Design the part that carries a robot joint's output to the next link. Zero is the outer face of the output bearing's inner ring (bore 70 mm), positive outward.

- A steel hub in the ring, its face at −2.5 mm, has eight M4 threads and two 5 mm dowels on a 57 mm circle. A 0.5 mm liner bead, 30 mm across, lies on that face; the liner's tube, 21.9 mm outside, runs out through your part to +6 mm. Hub and your part clamp the ring between them.
- A fixed lip seal for an 80 mm shaft lies from +1.5 to +5.5 mm. The fixed ring holding it ends at +7 mm.
- The next link's port begins at +8.5 mm: 104 H7 for 7.9 mm, then 103 H8 to 12 mm deep, with twelve radial M4 screws 5.1 mm in and a slot for a 3 mm dowel.
- A coil of wires 72 mm across lies inside the port and leads to the joint's centre.

Torque reaches 180 N m at up to 30 rpm. IP54. 1,000 a year.

Everything this flange meets is round and on one axis, so it is turned from 6061-T6 and then drilled.

A 69.96 mm pilot enters the bearing ring by 2 mm and centres the flange. The shoulder behind it presses on the ring, and the pilot stops at the liner's bead. The dowel holes have 0.1 mm of play, so they do not fight the pilot; they back up the screws' friction in a collision.

The 80 mm land for the lip is finished to Ra 0.8. At 30 rpm it slides at only 0.13 m/s, which spares it heat but not wear: bare 6061-T6 has about 95 HB, where a lip wants some 30 HRC, or 285 HB, even when slow, and grit would groove it. So the land is turned to 79.96 mm, hard-anodised 0.04 mm thick and then polished. Half the layer grows outward, which brings the land to its 80 mm, and at some 400 HV it is harder than the 300 HV or so that 30 HRC comes to. The rest is masked, so that pilot, spigot and threads keep their sizes.

The spigot begins at +7.4 mm, which keeps 0.4 mm from the fixed ring. Its nose steps down by 1 mm in diameter, so the O-ring passes the port's holes untouched. All radial holes are blind.

Inside, an 81 mm bore takes the wire coil, and a 67 mm pocket takes the screw heads. The web between spigot and land is 3.2 mm thick; 180 N m shears it at about 5.6 MPa.

The part in CadQuery (millimetres):

```python
"""Large output flange. Here z = 0 is the joint's centre and outward is -z: the bearing ring's face, the brief's zero, lies at z = -58."""

import math
import cadquery as cq

PITCH = {4: 0.7}
CLEARANCE = {4: 4.5}
SLIP = 0.04  # play of a pilot, taken off the shaft
TIGHT = 0.02  # interference of a dowel or a bearing's ring
BREAK = 0.3  # broken edge
LEAD_IN = 0.5
CLAMP_RING = 5
CLAMP_PILOT = 2
PORT_SCREWS = 12
PORT_DOWEL = (3, 8)
PORT_DOWEL_SUNK = 4.5
PORT_STEP = 1
HUB_PLACES = 8
HUB_DOWEL_PLAY = 0.1
PORT_CORD_GROOVE = 2
PORT_CORD_DEPTH = 1.15
FLANGE_PILOT = 2

front = -60  # the housing's face at the output
gap = 1.5  # dark seam between two joints
spigot_d, spigot, spigot_bore = 104, 12, 81
port_screw, port_screw_at, port_thread, port_step_at, port_ring_at = (4, 12), 5.1, 7.8, 7.9, 10.3
roller = (70, 100, 13)  # crossed roller bearing
land_d = 80  # under the output seal
flange_screw, flange_circle, flange_floor = (4, 16), 57, 6
flange_pocket, flange_hole, flange_web = 67, 24, 3.2
hub_dowel = (5, 10)  # two in each face: they back up the screws' friction in a collision

nose = front - CLAMP_RING
seam = nose - gap  # the next link's face
roller_0 = front + CLAMP_PILOT
flange_seat = roller_0 - flange_floor
port_seal_d = spigot_d - PORT_STEP


def broken(corners):
    """A closed outline of (diameter, z) corners; a third number chamfers that corner."""
    points = []
    for k, (d, z, *size) in enumerate(corners):
        for other in (corners[k - 1], corners[(k + 1) % len(corners)]) if size else ():
            share = size[0] / math.hypot((other[0] - d) / 2, other[1] - z)
            points.append((d + (other[0] - d) * share, z + (other[1] - z) * share))
        points += [] if size else [(d, z)]
    return points


def cord_groove(d, z, width, depth):
    half, floor = width / 2, d - 2 * depth
    return [(d, z - half), (floor, z - half), (floor, z + half), (d, z + half)]


def spigot_nose(face):
    """The spigot's end. Its O-ring is smaller than the port's mouth, and so passes screw holes and slot untouched."""
    nose_d, step = port_seal_d - SLIP, face - port_step_at
    return [
        (nose_d, face - spigot, BREAK),
        *cord_groove(nose_d, face - port_ring_at, PORT_CORD_GROOVE, PORT_CORD_DEPTH),
        (nose_d, step),
        (spigot_d - SLIP, step + PORT_STEP / 2),
    ]


def output_neck():
    """Outside and bore from the spigot's back, over the seal's land, to the pilot in the bearing."""
    pilot, back, end = roller[0] - SLIP, nose - 0.4, roller_0 + FLANGE_PILOT
    return (
        [(spigot_d - SLIP, back, BREAK), (land_d, back), (land_d, roller_0, LEAD_IN), (pilot, roller_0), (pilot, end, BREAK)],
        [(flange_pocket, flange_seat), (flange_hole, flange_seat, 0.8), (flange_hole, end, LEAD_IN)],
    )


def output_flange_profile():
    outside, bore = output_neck()
    end, floor = seam - spigot, nose - 0.4 - flange_web
    inside = [(spigot_bore, end, LEAD_IN), (spigot_bore, floor), (flange_pocket, floor, LEAD_IN), *bore]
    return [(d / 2, z) for d, z in broken([*spigot_nose(seam), *outside, *inside[::-1]])]


# Drawn as finished: the seal's land is turned to 79.96, and its hard-anodised layer brings it to 80
flange = cq.Workplane("XZ").polyline(output_flange_profile()).close().revolve(360, (0, 0, 0), (0, 1, 0))

# Screws and two dowels: the dowels stand between the screws
seat = cq.Workplane("XY", origin=(0, 0, flange_seat))
floor = flange_floor + FLANGE_PILOT
flange = flange.cut(
    seat.polarArray(flange_circle / 2, 180 / HUB_PLACES, 360, HUB_PLACES)
    .circle(CLEARANCE[flange_screw[0]] / 2)
    .extrude(floor)
)
flange = flange.cut(
    seat.polarArray(flange_circle / 2, 360 / HUB_PLACES, 360, 2)
    .circle((hub_dowel[0] + HUB_DOWEL_PLAY) / 2)
    .extrude(floor)
)

# All are blind, so that none passes the O-ring by
side = cq.Workplane("YZ", origin=(spigot_d / 2, 0, seam - port_screw_at))
size, pitch = port_screw[0], PITCH[port_screw[0]]
tapped = (
    side.circle((size - pitch) / 2)
    .extrude(-(port_thread + 3 * pitch))
    .union(side.circle(size / 2).extrude(-port_thread))
)
for k in range(PORT_SCREWS):
    flange = flange.cut(tapped.rotate((0, 0, 0), (0, 0, 1), (180 + 360 * k) / PORT_SCREWS))
flange = flange.cut(side.circle((PORT_DOWEL[0] - TIGHT) / 2).extrude(-(PORT_DOWEL_SUNK + 1)))

result = flange
```
